This ring keeps a toothed belt from running off the open end of a small aluminium motor pulley in a robot's elbow. It goes for good on a seat 21.08 mm across and 1.5 long, against the end of teeth that measure 27.5 mm over their tips; the belt's back runs at 30.9 mm, and the pulley's other rim is 33. A fixed guard leaves 41 mm across, the pulley turns at 3,000 rpm, the belt only brushes the ring sideways, and the arm is built 300 times a year.

The belt's side push is slight, so a plain aluminium ring pressed on its seat is enough, with no screws or swaging. A 21 mm bore gives 0.08 mm of grip. Pulley and ring are both aluminium, so that grip stays the same as they warm.

At 33 mm outside it stands 1 mm above the belt's back, matches the other rim, and leaves 4 mm to the guard all round. It is 1.5 mm thick, the length of the seat, so it ends flush with the pulley. It is bored, turned and parted off a bar in one chucking, which keeps the bore true to the outside. Both faces are alike, so it can be pressed on either way round.

CAD program (build123d, mm):

```python
"""Drive rim."""

import math
from typing import NamedTuple
from build123d import *

UPRIGHT = Plane.XY
LEAD = 0.5
RAMP = 20
PULLEY_RIM = 42
RIM_THICK = 1.5
RIM_SEAT = 30
DRIVE_RIM = 33
DRIVE_RIM_SEAT = 21


def outline(points):
    """A sketch through corners (u, v), or (u, v, radius) if rounded."""
    with BuildSketch() as sketch:
        Polygon(*[p[:2] for p in points], align=None)
        for u, v, radius in (p for p in points if len(p) > 2):
            fillet(sketch.vertices().sort_by_distance((u, v, 0))[0], radius)
    return sketch.sketch


def spin(profile, plane=UPRIGHT, mode=Mode.ADD):
    """Revolves corners (radius, station) about the plane's normal."""
    side = Plane(plane.origin, plane.x_dir, -plane.y_dir)
    revolve(side.from_local_coords(outline(profile)), Axis(plane.origin, plane.z_dir), mode=mode)


class Turned(NamedTuple):
    """A round piece about z: its outside and its bore as (start, diameter, end, diameter, end, ...), rising."""
    outside: tuple
    inside: tuple = ()
    lead: float = LEAD
    ramp: tuple = ()  # (diameter, z, depth) of the corner that a seal passes

    def profile(self):
        """Corners (radius, z), up the outside and down the bore, with a chamfer on each outer corner."""
        def steps(row):
            return [(row[k] / 2, row[k + side]) for k in range(1, len(row), 2) for side in (-1, 1)]
        points = steps(self.outside) + steps(self.inside or (self.outside[0], 0, self.outside[-1]))[::-1]
        out = []
        for a, b, c in zip(points[-1:] + points, points, points[1:] + points[:1]):
            u, v = Vector(b) - Vector(a), Vector(c) - Vector(b)
            lead = min(self.lead, 0.4 * u.length, 0.4 * v.length) if b[0] and u.cross(v).Z > 0 else 0
            before, after = [self.ramp[2] / (math.tan(math.radians(RAMP)) if side.Y else 1) if self.ramp[:2] == (2 * b[0], b[1]) else lead for side in (u, v)]
            out += [tuple(Vector(b) - u.normalized() * before)[:2], tuple(Vector(b) + v.normalized() * after)[:2]] if before else [b]
        return out


def drill(*sets):
    bits = []
    for h in sets:
        r, above = h.d / 2, 0.5 if h.sunk else 1.5
        steps = [(h.sink / 2, above), (h.sink / 2, -h.sunk), (r, -h.sunk)] if h.sunk else [(r, above)]
        for d, deep in ((h.thread, h.tapped), (h.reamer, h.reamed)):
            steps = [(d / 2, above), (d / 2, -deep), (r, -deep)] if d else steps
        with BuildPart() as bit:
            spin([(0, above), *steps, (r, -h.depth), (0, -h.depth - r / math.tan(math.radians(h.point / 2)))])
        bits += [place * bit.part.solid() for place in h.places()]
    add(bits, mode=Mode.SUBTRACT)


def round_piece(shape, *holes):
    with BuildPart() as part:
        spin(shape.profile())
        if holes:
            drill(*holes)
    return part.part


PULLEY_RIM_RING, DRIVE_RIM_RING = (Turned((0, rim, RIM_THICK), (0, seat, RIM_THICK), 0) for rim, seat in ((PULLEY_RIM, RIM_SEAT), (DRIVE_RIM, DRIVE_RIM_SEAT)))

result = round_piece(DRIVE_RIM_RING)
```
